This link joins the swinging motor housing of a hip exoskeleton to the shell on the wearer's thigh. It drives the leg fore and aft, yet must let it move sideways.

Datum: the hip axis, on the housing's flat face; distances run down the thigh.

- Housing: 98 mm across, eight M3 threads on an 85 mm circle, the first at 22.5°. A boss 57 mm across stands 2 mm out of the face.
- A fixed hub lies 4 mm from that face. Screw heads 1.65 high must pass it; the hub is relieved by 0.5 for them.
- Shell: four M3 bolts, each 16 mm from a common centre: above, below and at both sides. The centre must be settable at 98, 106, 114 and 122. The shell supports the link from 22 above that centre downward.
- Drive: 18 N m, reversing each stride, met by the thigh at 300 in the longest setting.
- Sideways: 2.5° of bend from this part in the longest setting, for under 30 N at 300.
- 20 a year.

Stiff one way and soft the other means a flat strip on edge to the drive. At 45 x 2 mm its second moment is 30 mm⁴ sideways. About 48 mm of straight strip is free in the longest setting, so 25 N at the cuff bends it by 25 x 224 x 48 / (205 000 x 30) = 0.044 rad, or 2.5°. A 3 mm strip would need over three times the force.

The weakest row has three holes, at 98 mm. There 25 N gives 25 x 202 / 23.2 = 218 MPa, and the drive adds about 23. Hole edges see more, so I want hardened spring steel and plain drilled holes, with no countersinks and no brittle laser skin.

The upper end widens to a 98 mm disc on the housing, through 15 mm blends. Its 57.3 mm opening passes the boss, which ends flush. Eight holes down the middle and four on each side, at 8 mm pitch, give the four lengths.

The outline is laser-cut to size, but for 0.3 mm left on the edges of the strip and its blends. These edges bear the full 218 + 23 = 241 MPa, so their laser skin is ground off, down to size, and their corners are broken. The plate is then phosphated and painted.

The part in CadQuery (millimetres):

```python
"""Thigh plate.

The hip axis is z, and y runs up the thigh, so distances down it are negative. The housing's flat face lies on z = 2, the hub's side on z = 0.
"""

import math
import cadquery as cq

CASE_D = 98
BOSS_D = 57
STATIONS, MOUNT_PCD = 8, 85
PLATE_T, PLATE_W, PLATE_BLEND = 2, 45, 15
PLATE_SHOULDER, PLATE_TIP_W, PLATE_L = 128, 25, 145
HOLE_PITCH, HOLE_FIRST, CENTRE_HOLES, SIDE_HOLES, DIAMOND = 8, 82, 8, 4, 16
DIAMOND_Z = HOLE_FIRST + (CENTRE_HOLES - 1) * HOLE_PITCH - DIAMOND  # the longest of the four thigh lengths
CLEAR = {2: 2.4, 2.5: 2.9, 3: 3.4, 4: 4.5, 5: 5.5, 6: 6.6}


def polar(radius, angle):
    return radius * math.cos(math.radians(angle)), radius * math.sin(math.radians(angle))


def rounded(corners, thickness):
    """A flat plate with its outline through corners (x, y, radius)."""
    body = cq.Workplane("XY").polyline([c[:2] for c in corners]).close().extrude(thickness)
    for x, y, radius in corners:
        if radius:
            body = body.edges("|Z").edges(cq.selectors.NearestToPointSelector((x, y, thickness / 2))).fillet(radius)
    return body


STATION_ANGLES = [360 * (k + 0.5) / STATIONS for k in range(STATIONS)]
MOUNT_HOLES = [polar(MOUNT_PCD / 2, a) for a in STATION_ANGLES]


def plate_holes():
    column = [-HOLE_FIRST - k * HOLE_PITCH for k in range(CENTRE_HOLES)]
    return MOUNT_HOLES + [(0, y) for y in column] + [(side * DIAMOND, k * HOLE_PITCH - DIAMOND_Z) for side in (-1, 1) for k in range(SIDE_HOLES)]


def plate_blank():
    half = [(PLATE_W / 2, 0, 0), (PLATE_W / 2, -PLATE_SHOULDER, 7), (PLATE_TIP_W / 2, -PLATE_SHOULDER - 3, 5), (PLATE_TIP_W / 2, -PLATE_L, 5)]
    strap = rounded(half + [(-x, y, r) for x, y, r in reversed(half)], PLATE_T)
    return (
        cq.Workplane("XY")
        .circle(CASE_D / 2)
        .extrude(PLATE_T)
        .union(strap)
        .edges("|Z")
        .filter(lambda e: abs(abs(e.Center().x) - PLATE_W / 2) < 0.01 and e.Center().y > -CASE_D / 2)
        .fillet(PLATE_BLEND)
        .moveTo(0, 0)
        .circle(BOSS_D / 2 + 0.15)
        .cutBlind(PLATE_T)
    )


plate = plate_blank().pushPoints(plate_holes()).circle(CLEAR[3] / 2).cutBlind(PLATE_T)

result = plate
```
